The first link of our manipulator arm is an 80 x 80 steel tube with 12 mm outside corner radii. It swings past pallets and crates at low height, and one of its side walls gets knocked. Give that wall a sacrificial strip. Measured from the shoulder axis along the link, the stretch from 250 to 700 must be covered. A brake bracket ends at 171 and the elbow's fork begins at 850; stay clear of both. The strip may use the whole flat of the wall but mustn't hang over the corners, and may stand out by 10 mm at most. The link is a structural steel weldment and is painted afterwards. It must never come loose. Forty a year.

The flat between the corner radii is 80 - 2 x 12 = 56 mm, so the strip is 56 high and covers all of it. It is 468 long, from 250 to 718, which leaves 79 mm to the brake bracket and 132 to the fork.

Bright flat bar in S235 does the job with one saw cut at each end. It welds to the tube without special care and is painted with it. At 6 mm it stands out far enough to take a scrape before the tube does, and stays within the 10 allowed. It weighs 468 x 56 x 6 mm³ x 7.85 g/cm³ = 1.2 kg.

There are no holes: screws would weaken the link's wall and could work loose, so the strip is welded on.

CAD program (CadQuery, mm):

```python
"""Link strip. Its origin is the strip's middle, 484 from the shoulder axis; x runs along the link, and z out from the tube's wall."""

import cadquery as cq

STRIP_X, STRIP_H, STRIP_T = (250, 718), 56, 6

# A length of flat bar that stands on z = 0.
result = cq.Workplane("XY").box(
    STRIP_X[1] - STRIP_X[0], STRIP_H, STRIP_T, centered=(True, True, False)
)
```
